Along each side of a robot mower's deck we need a guard that keeps feet away from the blades and slides over humps. Two per machine make 8,000 a year.

It goes under the deck's rim, whose flat underside is 95 mm above the ground. Six 4.2 mm screws go up into the rim in a straight row at 58 mm pitch; take the middle of that row as datum. From 13 mm outboard of the screws a round bumper hangs below the rim. A moving fence round the cutter comes within 41 mm inboard of the screws. The guard should come down close to the grass but stay at least 35 mm above firm ground.

If a caster drops into a hole, one guard may carry the deck's full 30 kg, and about 150 N sideways at its lower edge. Wet clippings stick to everything here.

An angle covers both jobs: a flange for the screws and an upright web as guard. I laser-cut it from 2 mm 5052-H32 aluminium, which folds well and does not rust where the ground scrapes off the coating.

It is 350 mm long. The flange ends 10 mm outboard of the screws, 3 mm short of the bumper. The web hangs 13 mm inboard of the screws, about 27 mm clear of the fence, and ends 42 mm above the ground. At both ends its lower edge slopes up to 72 mm, so that it rides over a hump and does not dig in.

The sideways 150 N acts 52 mm below the flange: 7.8 N m. Even if only 100 mm of length bears it, that is 117 MPa on 100 x 2² / 6 = 67 mm3. The deck's 294 N, 13 mm from the screws, bends the same length of flange with 57 MPa. When the push is inboard, the two add up at the screws to 174 MPa, more than the 160 MPa yield that ASTM B209 asks of 5052-H32. Near the middle, a push at one point spreads at about 45° over 2 x (52 + 13) = 130 mm on its way there. Less three screw holes that is 116 mm, and about 150 MPa, which just holds. But where the lower edge begins to slope, the guard ends 42 mm further on: 65 + 42 mm less two holes is 98 mm, and 178 MPa. There the 2 mm flange yields, so the part as drawn misses this load. The sheet must be 3 mm, thickened downward at the flange: that leaves 79 MPa there. At the very tip, 22 mm below the flange, 7.1 N m on 35 mm less one hole then makes 156 MPa, still under the yield. Six 4.5 mm holes match the rim, and the web has four 12 mm holes.

The part in CadQuery (millimetres):

```python
"""Skid. X runs along the row of screws and Y outboard, both from the row's middle; Z is the height above the ground, so the rim's underside is at 95."""

import cadquery as cq

THIN = 2
CLEAR = {3: 3.4, 4: 4.5, 5: 5.5, 6: 6.6, 8: 9, 10: 11}  # clearance holes to ISO 273
FLANGE_Z = 95
SKID_PITCH = 58

reach = 2.5 * SKID_PITCH

# folded sheet: flange on top, wall hanging down, inner bend radius equal to the thickness
sheet = (
    cq.Workplane("YZ")
    .moveTo(10, FLANGE_Z)
    .lineTo(-14 + 2 * THIN, FLANGE_Z)
    .tangentArcPoint((-14, FLANGE_Z - 2 * THIN), relative=False)
    .lineTo(-14, 40)
    .lineTo(-14 + THIN, 40)
    .lineTo(-14 + THIN, FLANGE_Z - 2 * THIN)
    .tangentArcPoint((-14 + 2 * THIN, FLANGE_Z - THIN), relative=False)
    .lineTo(10, FLANGE_Z - THIN)
    .close()
    .extrude(reach + 30, both=True)
)

# side outline with its rounded lower corners
outline = (
    cq.Workplane("XZ")
    .polyline([
        (-reach - 30, 100), (-reach - 30, 72), (-reach + 12, 42),
        (reach - 12, 42), (reach + 30, 72), (reach + 30, 100),
    ])
    .close()
    .extrude(30, both=True)
    .edges("|Y").edges("<<Z[1]").fillet(6)
    .edges("|Y").edges("<Z").fillet(14)
)

result = (
    sheet.intersect(outline)
    .faces(">Z").workplane(origin=(0, 0, FLANGE_Z))
    .rarray(SKID_PITCH, 1, 6, 1)
    .hole(CLEAR[4], THIN)
    .faces("<Y").workplane(origin=(0, -14, 62))
    .pushPoints([(x, 0) for x in (-110, -80, 80, 110)])
    .hole(12, THIN)
)
```
